- A ring that closes the gap where a round housing comes through the front cover of a treatment machine.
- Datum: the housing's axis, at the cover's flat front face.
- Housing: 168 mm diameter, through a 169 mm opening. It ends 20.5 mm ahead of the face.
- Countersunk screws sit round the housing, 5 mm behind its end, and must be hidden.
- The cover is ABS, 3 mm thick, and can be reached from behind. Its flat face extends 94 mm above and below the axis.
- The cover is drawn off forward over the housing, with the ring on it, and must not scrape.
- Knocks from tube connectors; wiping with disinfectant.
- 60 a year, with no budget for tooling.

With no tooling and 60 a year, turning from aluminium tube suits a plain ring, and black paint finishes it.

The bore is 168.8 mm, so the ring slides over the housing with 0.4 mm all round and still covers the edge of the cover's opening. Its length of 20.5 mm ends level with the housing and hides the screws.

It is fixed from behind the cover by four M3 screws on a radius of 88 mm, so none shows. They set the section: the root is 184 mm across, which leaves about 2 mm of metal on either side of each thread. The outside stays cylindrical for 9 mm, because the tapped holes with their drill points end at 8.75 mm. From there it tapers to 173 mm, which leaves a 2.1 mm lip.

The model, in build123d:

```python
"""Bezel."""

import math
from typing import NamedTuple
from build123d import *

PITCH = {3: 0.5, 4: 0.7, 5: 0.8, 6: 1, 8: 1.25, 10: 1.5, 12: 1.75}
POINT = math.tan(math.radians(31))  # length of a twist drill's point, in radii
SHELL_D = 120
COVER_DEPTH = 127
COVER_GAP = 0.5
FACE_Y = -224
PLATE_RIM = 16
BEZEL_D, BEZEL_NOSE, BEZEL_SCREW_R = 184, 173, 88
BEZEL_L = -FACE_Y - PLATE_RIM - SHELL_D / 2 - COVER_GAP - COVER_DEPTH
HOUSING_D = 168
DIAGONALS = (45, 135, 225, 315)
UP = (0, 0, 1)


class Drilled(NamedTuple):
    """A hole: where it starts, its way, finished diameter and depth; thread pitch, countersink and whether it is reamed."""

    at: tuple
    along: tuple
    d: float
    depth: float
    blind: bool = False
    pitch: float = 0
    sink: float = 0
    reamed: bool = False


def tapped(at, along, d, depth, blind=False):
    return Drilled(at, along, d, depth, blind, PITCH[d])


def sin(degrees):
    return math.sin(math.radians(degrees))


def cos(degrees):
    return math.cos(math.radians(degrees))


def polar(r, degrees, centre=(0, 0)):
    return centre[0] + r * cos(degrees), centre[1] + r * sin(degrees)


def drill(holes):
    """Cuts holes in the part being built. Threads stand at their major diameter; the tap drill runs three pitches further."""
    for hole in holes:
        r, core = hole.d / 2, (hole.d - hole.pitch) / 2
        mouth = [(hole.sink / 2, -1), (hole.sink / 2, 0), (r, hole.sink / 2 - r)] if hole.sink else [(r, -1)]
        end = hole.depth + 3 * hole.pitch
        run_out = [(core, hole.depth), (core, end)] if hole.pitch else []
        floor = [*run_out, (0, end + core * POINT)] if hole.blind else [(0, hole.depth)]
        turn([(0, -1), *mouth, (r, hole.depth), *floor], Plane(hole.at, z_dir=hole.along), Mode.SUBTRACT)


def turn(profile, plane=Plane.XY, mode=Mode.ADD):
    """Revolves an outline of (radius, height) about the plane's normal; a corner with a third number is reached by an arc of that radius, hollow if negative."""
    with BuildSketch(plane * Plane.XZ.location) as half:
        with BuildLine():
            for a, b in zip(profile, [*profile[1:], profile[0]]):
                RadiusArc(a[:2], b[:2], -b[2]) if len(b) > 2 else Line(a[:2], b[:2])
        make_face()
    revolve(half.sketch, Axis(plane.origin, plane.z_dir), mode=mode)


BEZEL_PROFILE = [(HOUSING_D / 2 + 0.9, 0), (BEZEL_D / 2, 0), (BEZEL_D / 2, 9), (BEZEL_NOSE / 2, BEZEL_L), (HOUSING_D / 2 + 0.4, BEZEL_L), (HOUSING_D / 2 + 0.4, 0.5)]
BEZEL_HOLES = [tapped((*polar(BEZEL_SCREW_R, a), 0), UP, 3, 6.5, blind=True) for a in DIAGONALS]

with BuildPart() as bezel:
    turn(BEZEL_PROFILE)
    drill(BEZEL_HOLES)

result = bezel.part
```
